A slit aluminium barrel on a drone's folding arm has to be squeezed onto the tube inside it, and this piece does the squeezing. Datum: the barrel's axis.
- The barrel is 22 mm outside, with a bore of 18.05 mm for an 18 mm tube. It has two slits 1 mm wide along its sides.
- 10 mm of its length is free, from a shoulder to the open end. The piece goes on from the open end.
- The tube carries 12 N of thrust 172 mm beyond the barrel's mouth, with vibration from the propeller.
- A technician must be able to release and tighten it with a hand key, many times over.
- Outdoor use; 1,200 a year.

To grip, the barrel must close by 0.05 mm onto the tube, and the collar by another 0.05 mm onto the barrel. Together that takes about 0.3 mm out of the circumference. A slit of 1.5 mm leaves plenty, so the ears never meet before the tube is tight.

The ring is 26 mm outside with a 22.05 mm bore, and 6 mm wide, which fits the 10 mm available. Two ears reach 19 mm from the axis and carry one M2.5 screw at 15.5 mm. The first ear has a clearance hole and the second is tapped, with 4.25 mm of thread, so no nut is needed. Medium threadlocker keeps the propeller's vibration from backing the screw out. It still gives way to a hand key, and is put on afresh each time the screw is undone.

Outline, bore and slit are all milled from one side of 6061-T6 plate. The screw hole crosses them and is drilled in a jig. A small lead-in at one end of the bore helps the collar onto the barrel.

The fillet at the ear's root is 1.5 mm, so that the screw's head seats flat. The head is 4.5 mm wide and reaches in to 13.25 mm from the axis, and the fillet ends at 12.96 mm. A 3.5 mm fillet would run out to 14.14 mm and stand 0.1 mm above the seat at the head's edge. Even one of 2 mm would end at 13.27 mm, just under the head.

The model, in build123d:

```python
"""Pinch collar."""

from build123d import *

CLEAR = {2: 2.3, 2.5: 2.8, 3: 3.3}
LEAD_IN = 0.4
EAR_W = 10
EAR_FILLET = 1.5  # ends short of the screw's head
COLLAR_D = 26
COLLAR_SEAT = 22.05
COLLAR_W = 6
COLLAR_EAR = 19
COLLAR_SCREW = 15.5
COLLAR_SLIT = 1.5
DOWN = (Align.CENTER, Align.CENTER, Align.MAX)


def corners(sketch, test):
    return [v for v in sketch.vertices() if test(v.X, v.Y)]


def bore(d, depth):
    Cylinder(d / 2, depth, align=DOWN, mode=Mode.SUBTRACT)


def lead_in(d):
    Cone(d / 2 - LEAD_IN, d / 2 + LEAD_IN, 2 * LEAD_IN, align=DOWN, mode=Mode.SUBTRACT)


def pinch_hole():
    """Across a pair of ears, from the outer face of the first: clear, then tapped M2.5."""
    bore(CLEAR[2.5], EAR_W / 2)
    bore(2.5, EAR_W)


def eared_ring(d, out):
    """A ring's outside with a pair of pinch ears toward -y."""
    with BuildSketch() as outline:
        Circle(d / 2)
        Rectangle(EAR_W, out, align=(Align.CENTER, Align.MAX))
        fillet(corners(outline, lambda x, y: 0.01 - out < y < -1), EAR_FILLET)
        fillet(corners(outline, lambda x, y: y < 0.01 - out), 1.5)
    return outline.sketch


with BuildPart() as collar:
    with BuildSketch():
        add(eared_ring(COLLAR_D, COLLAR_EAR))
        Circle(COLLAR_SEAT / 2, mode=Mode.SUBTRACT)
        Rectangle(COLLAR_SLIT, COLLAR_D, align=(Align.CENTER, Align.MAX), mode=Mode.SUBTRACT)
    extrude(amount=COLLAR_W)
    with Locations((0, 0, COLLAR_W)):
        lead_in(COLLAR_SEAT)
    with Locations(Plane.YZ.offset(EAR_W / 2).shift_origin((EAR_W / 2, -COLLAR_SCREW, COLLAR_W / 2))):
        pinch_hole()

result = collar.part
```
